- Holds the upright leg of a carrying handle on a robot's side; two per robot, 120 a year.
- Datum: the leg's axis, x outboard, y to the rear, z from the ground.
- The leg is a 16 mm aluminium tube that comes down from above.
- The hull's 8 mm side plate has its outer face at x = 11 and its top edge at z = 125. A thin deck covers it up to z = 129 and must carry no load.
- A rubber track runs from x = 12 outward, between z = 160 and 170. Below it the plate's face is free, down to a gear case at z = 109.
- Load: 250 N upward on the grip, at x = 66 and, at worst, y = 183.
- Rain, mud and knocks.

The leg stands above the deck, but only the side plate may carry it. The part therefore has a socket block over the deck's edge and a flange that hangs down outside the plate, under the track. I mill it from 6061 and anodise it.

The block ends flush with the plate's face, 1 mm from the track, and stays 1 mm above the deck. Its 16.25 mm socket is 28 mm deep, with room for glue round the tube, and a 4 mm cross pin secures the leg.

The flange is 8 mm thick. Lifting bends it with 250 × 55 = 13.8 N·m; just under the block it is 30 mm wide and, with the twist from the grip's rear end, sees about 80 MPa. Two M6 screws sit 30 mm apart, since a pull 183 mm to the rear also twists the foot: 250 × 183 / 30 = 1525 N on each, besides its share of the pull and the tension from the bending.

The model, in FreeCAD:

```python
"""Handle foot. A socket over the deck's edge, on a flange that lies against the side plate. The handle's leg stands on the z axis; z is the robot's."""

import FreeCAD as App
import Part
from FreeCAD import Vector

PLATE_X = 123
PLATE_T = 8
PLATE_OUT = PLATE_X + PLATE_T
FOOT_SCREWS = 15
FOOT_SCREW_Z = 116
HANDLE_X = 120
FOOT_T, FOOT_W, FOOT_Z, HANDLE_SOCKET, HANDLE_SEAT, HANDLE_PIN_Z = 8, 24, (130, 163), 16.25, 28, 143
CLEAR = {3: 3.4, 4: 4.5, 5: 5.5, 6: 6.6}
PRESSED = -0.02


def rods(points, way, diameter, length):
    """Cylinders that start at the points and run along way."""
    return [Part.makeCylinder(diameter / 2, length, Vector(*p), Vector(*way)) for p in points]


def drill(shape, points, way, diameter, depth, mouth=0):
    """Holes that start at the points and run along way; mouth is a 45 degree lead-in."""
    shape = shape.cut(rods(points, way, diameter, depth))
    if mouth:
        shape = shape.cut([Part.makeCone(diameter / 2 + mouth, diameter / 2, mouth, Vector(*p), Vector(*way)) for p in points])
    return shape


face, half = PLATE_OUT - HANDLE_X, FOOT_W / 2

side = [(FOOT_SCREWS + 6, FOOT_SCREW_Z - 6), (FOOT_SCREWS + 6, FOOT_SCREW_Z + 6), (half, FOOT_Z[0] + 4), (half, FOOT_Z[0] + 16)]
outline = [Vector(face, y, z) for y, z in side + [(-y, z) for y, z in reversed(side)]]
flange = Part.Face(Part.makePolygon(outline + outline[:1])).extrude(Vector(FOOT_T, 0, 0))

# The edges along x are the only ones centred halfway through the flange
middle = face + FOOT_T / 2
corners = [e for e in flange.Edges if abs(e.CenterOfMass.x - middle) < 0.01 and e.CenterOfMass.z < side[1][1] + 1]
flange = flange.makeFillet(5, corners)
waist = [e for e in flange.Edges if abs(e.CenterOfMass.x - middle) < 0.01 and abs(e.CenterOfMass.z - side[2][1]) < 0.01]
flange = flange.makeFillet(8, waist)
flange = drill(flange, [(face, s * FOOT_SCREWS, FOOT_SCREW_Z) for s in (-1, 1)], (1, 0, 0), CLEAR[6], FOOT_T)

socket = Part.makeBox(2 * face, FOOT_W, FOOT_Z[1] - FOOT_Z[0], Vector(-face, -half, FOOT_Z[0]))
socket = socket.makeFillet(2, [e for e in socket.Edges if abs(e.CenterOfMass.x) < 0.01])

part = flange.fuse(socket).removeSplitter()
part = drill(part, [(0, 0, FOOT_Z[1])], (0, 0, -1), HANDLE_SOCKET, HANDLE_SEAT, 0.5)
part = drill(part, [(0, -half, HANDLE_PIN_Z)], (0, 1, 0), 4 + PRESSED, FOOT_W)

result = part.removeSplitter()
Part.show(result)
```
